This open-topped case holds a rover's single-board computer and carries a 74 × 90 mm controller board above its lid. Take the computer's middle as datum, x right, y forward. The board is 56 × 85 mm with holes at x = ±24.5, y = 39 and −19. USB and network sockets, 16 mm high, span x = ±26 at the rear and stand 3.5 mm past the board. Power and video enter from the left at y = 31.3 and 16.5, with plug grips up to 12.35 × 6.5 mm. A memory card sticks out 2.5 mm at the front middle, under the board, and fingers must reach it from above and below. The deck underneath ends near x = 2, with an 18 mm wide notch for the fingers that runs in from this edge to x = −9, centred on y = 37. It has M3 nuts at x = −28 and −8, y = −30 and 24. Lid and controller share M3 studs at (±33, ±41). The computer needs cooling air, and the field is dusty. Make 20 a year.

With openings in three walls and posts inside, this would be awkward to mill, and 20 a year won't pay for a mould. Printed in PA12 powder, it needs no supports.

The case is 74 × 92 × 24 mm with 2 mm walls. The height follows from the tallest sockets: board underside at 6 mm, plus 1.6 and 16, makes 23.6 mm. The rear wall is cut away for them.

The left window leaves 1 mm beside the widest plug grip. An 18 mm wide notch runs through the front wall and floor, so that two fingers can grip the card. Four slots beside it let air through. They let dust in too: no opening has a filter, and the notch alone leaves 18 × 24 mm of the front open. With no fan, 20 °C of warmth over the case's 24 mm of height drives the air with only 1.2 × 9.81 × 0.024 × 20 / 293 = 0.02 Pa, and a filter would all but stop it. Dust will therefore settle on the computer. The board is bought bare, so the rover's designer is asked to have it given an acrylic conformal coating, with sockets, pins and heat sink masked, so that damp dust can't bridge the soldered joints. After each dusty day the heat sink is blown clean through the notch, which faces the ends of its fins, with the power off and the lid on. The rest must be blown clean whenever the lid is off.

Corner posts have 4 mm holes, 6 mm deep, for heat-set inserts, since the lid will come off often. The computer stands on four 6 mm bosses with 1.7 mm pilot holes. All four deck screws are in the left half, because the right half overhangs the deck.

The model, in FreeCAD:

```python
"""Computer case."""

import FreeCAD as App
import Part
from FreeCAD import Vector

M3_CLEAR = 3.4
PILOT_22 = 1.7
PCB = 1.6
CASE_W = 74
CASE_D = 92
CASE_H = 24
CASE_WALL = 2
CASE_POSTS = [(x, y) for x in (-33, 33) for y in (-41, 41)]
CASE_FIXINGS = [(x, y) for x in (-28, -8) for y in (-30, 24)]
PI_W = 56
PI_Z = 6
PI_HOLES = [(x, y) for x in (-24.5, 24.5) for y in (39, -19)]
PI_PORTS = [(31.3, "usb-c"), (16.5, "micro")]  # y of the power and the video socket
CARD_NOTCH = 18
CARD_SCOOP_Y = 37


def block(x0, x1, y0, y1, z0, z1):
    return Part.makeBox(x1 - x0, y1 - y0, z1 - z0, Vector(x0, y0, z0))


def rounded_block(x, y, width, depth, radius, z0, z1):
    """Block centred on x, y with rounded upright edges."""
    b = block(x - width / 2, x + width / 2, y - depth / 2, y + depth / 2, z0, z1)
    upright = [e for e in b.Edges if e.BoundBox.ZLength > (z1 - z0) / 2]
    return b.makeFillet(radius, upright)


PLUG_GRIPS = {"usb": (15, 7.4, 20), "usb-c": (12.35, 6.5, 20), "micro": (10, 6, 18), "hdmi": (19, 9, 18)}

board_top = PI_Z + PCB
case = rounded_block(0, 0, CASE_W, CASE_D, 4, 0, CASE_H)
cavity = rounded_block(0, 0, CASE_W - 2 * CASE_WALL, CASE_D - 2 * CASE_WALL, 2, CASE_WALL, CASE_WALL + CASE_H)
for x, y in CASE_POSTS:
    cavity = cavity.cut(rounded_block(x, y, 8.4, 9, 2, 0, 2 * CASE_H))
case = case.cut(cavity)

for x, y in CASE_POSTS:
    case = case.cut(Part.makeCylinder(2, 6, Vector(x, y, CASE_H - 6)))  # heat-set inserts
for x, y in PI_HOLES:
    case = case.fuse(Part.makeCylinder(3, PI_Z, Vector(x, y, 0)))
case = case.removeSplitter()
for x, y in PI_HOLES:
    case = case.cut(Part.makeCylinder(PILOT_22 / 2, PI_Z, Vector(x, y, 0)))
for x, y in CASE_FIXINGS:
    case = case.cut(Part.makeCylinder(M3_CLEAR / 2, CASE_WALL, Vector(x, y, 0)))

case = case.cut(block(-27, 27.5, -CASE_D / 2, -CASE_D / 2 + CASE_WALL, board_top - 0.5, CASE_H))  # network and USB sockets
(power, _), (video, _) = PI_PORTS
room = PLUG_GRIPS["usb-c"][0] / 2 + 1  # 1 all round the largest USB Type-C grip
case = case.cut(block(-CASE_W / 2, -PI_W / 2, video - room, power + room, board_top - 3, board_top + 6))

# a finger reaches the memory card from above and below
r = CARD_NOTCH / 2
arc = Part.Arc(Vector(-r, CARD_SCOOP_Y, 0), Vector(0, CARD_SCOOP_Y - r, 0), Vector(r, CARD_SCOOP_Y, 0))
sides = Part.makePolygon([
    Vector(r, CARD_SCOOP_Y, 0),
    Vector(r, CASE_D / 2, 0),
    Vector(-r, CASE_D / 2, 0),
    Vector(-r, CARD_SCOOP_Y, 0),
])
scoop = Part.Face(Part.Wire([arc.toShape()] + sides.Edges))
case = case.cut(scoop.extrude(Vector(0, 0, CASE_H)))

for x in (-21, -15, 15, 21):  # vents
    case = case.cut(block(x - 1.25, x + 1.25, CASE_D / 2 - CASE_WALL, CASE_D / 2 + CASE_WALL, 9, 21))  # no filter: it would choke the draught

result = case.removeSplitter()
Part.show(result)
```
